- Holds a thin gear cup onto an output flange, with the two on one centre. z = 0 is the cup's inner base face; the motor is on the +z side.
- Cup: base 3 thick, 20 bore. Outside 40 diameter its base flexes and must not be pressed.
- Flange: begins at z = −3, 20 H7 bore. The robot link's pilot uses that bore up to z = −6.
- Screws: eight M6 x 20 on 30, 12.5 kN each, needing 12 mm of thread in the flange; heads 10 across, 6 high.
- Four 3 mm dowels on 26, midway between screws, are pressed into flange and cup before this part goes on. They stand up to z = 3 and must never work loose into the gear.
- A hub turns at z = 13.3 and beyond.
- Centring decides the gear's accuracy: 0.01 of play at most.
- Yearly need 10,000; runs in grease.

Twelve millimetres of thread and 3 of cup leave 5 mm of a 20 mm screw, so the plate is 5 mm thick. The heads then end at z = 11, 2.3 mm short of the hub.

A spigot reaches down to z = −6, through the cup and 3 mm into the flange. It is drawn at 19.99 mm, for bores of 20.00. An H7 bore may measure 20.021, which would leave 0.031 of play. So cups and flanges are paired by bore size, and each spigot is ground to its pair, at most 0.01 mm under the larger bore.

The dowels already fix the cup when this part goes on, so the spigot cannot pull it true. It enters only if the dowel holes bring both bores onto one centre within 0.01 mm, and they must be made to that.

The plate is 42 mm across, with a 1 mm radius on the cup side. Its flat therefore stops at 40 mm and the edge lifts away where the base flexes. The dowels end in blind holes, 3.2 mm wide and 3.4 deep, which shut them in without touching them.

Eight screws press with 100 kN in all, so I turn it from 42CrMo4 bar, already quenched and tempered. No hardening follows that could move the spigot. The middle is bored to 15 mm.

The model, in FreeCAD:

```python
"""Clamp ring. Keeps the cup centred on the output flange and spreads the screws' force; its round edge lets the diaphragm flex."""

import FreeCAD as App
import Part
from FreeCAD import Vector
from math import cos, radians, sin, sqrt

CUP_AT = 15
EDGE = 0.3
LEAD_IN = 0.5
FINE_R = 0.2
PILOT_PLAY = 0.01  # taken off the spigot; spigot and bores are ground and paired, as they keep the cup centred on the output flange
OUTPUT_BORE, OUTPUT_BORE_DEPTH = 20, 12  # H7
BOSS_T = 3
CUP_PCD = 30
CUP_SCREWS = 8
CUP_HOLE_D = 6.6
DOWEL_PCD = 26
DOWELS = 4
DOWEL_ANGLE = 180 / CUP_SCREWS
CLAMP_D, CLAMP_T, CLAMP_BORE, CLAMP_EDGE_R = 42, 5, 15, 1
CLAMP_DOWEL_HOLE, CLAMP_DOWEL_DEPTH = 3.2, 3.4  # blind, so that no dowel can walk out into the cup
CLAMP_AT = CUP_AT + BOSS_T
CLAMP_SPIGOT_H = CLAMP_AT - OUTPUT_BORE_DEPTH


def polar(radius, angle):
    return radius * cos(radians(angle)), radius * sin(radians(angle))


def bolt_circle(diameter, count, start=0):
    return [polar(diameter / 2, start + 360 * k / count) for k in range(count)]


CUP_XY = bolt_circle(CUP_PCD, CUP_SCREWS)
DOWEL_XY = bolt_circle(DOWEL_PCD, DOWELS, DOWEL_ANGLE)


def half_section(corners):
    """The half section of a round piece. A corner is (diameter, z), followed by "C" or "R" and a size if it is chamfered or rounded. All corners are square."""
    points = [Vector(d / 2, 0, z) for d, z, *_ in corners]
    ends, corner_edges = [], []
    for k, (_, _, *edge) in enumerate(corners):
        kind, size = edge or ("", 0)
        p = points[k]
        back, ahead = [(points[n % len(points)] - p).normalize() * size for n in (k - 1, k + 1)]
        start, end = p + back, p + ahead
        ends.append((start, end))
        if kind == "C":
            corner_edges.append(Part.LineSegment(start, end).toShape())
        elif kind == "R":
            middle = p + (back + ahead) * (1 - 1 / sqrt(2))
            corner_edges.append(Part.Arc(start, middle, end).toShape())
        else:
            corner_edges.append(None)
    path = []
    for k, corner_edge in enumerate(corner_edges):
        path.append(Part.LineSegment(ends[k - 1][1], ends[k][0]).toShape())
        if corner_edge:
            path.append(corner_edge)
    return Part.Face(Part.Wire(path))


CLAMP_SECTION = [
    (CLAMP_BORE, -CLAMP_SPIGOT_H, "C", EDGE),
    (OUTPUT_BORE - PILOT_PLAY, -CLAMP_SPIGOT_H, "C", LEAD_IN),
    (OUTPUT_BORE - PILOT_PLAY, 0, "R", FINE_R),
    (CLAMP_D, 0, "R", CLAMP_EDGE_R),
    (CLAMP_D, CLAMP_T, "C", EDGE),
    (CLAMP_BORE, CLAMP_T, "C", EDGE),
]

ring = half_section(CLAMP_SECTION).revolve(Vector(0, 0, 0), Vector(0, 0, 1), 360)
holes = [Part.makeCylinder(CUP_HOLE_D / 2, CLAMP_T + 2, Vector(x, y, -1)) for x, y in CUP_XY]
holes += [Part.makeCylinder(CLAMP_DOWEL_HOLE / 2, CLAMP_DOWEL_DEPTH, Vector(x, y, 0)) for x, y in DOWEL_XY]

result = ring.cut(holes)
Part.show(result)
```
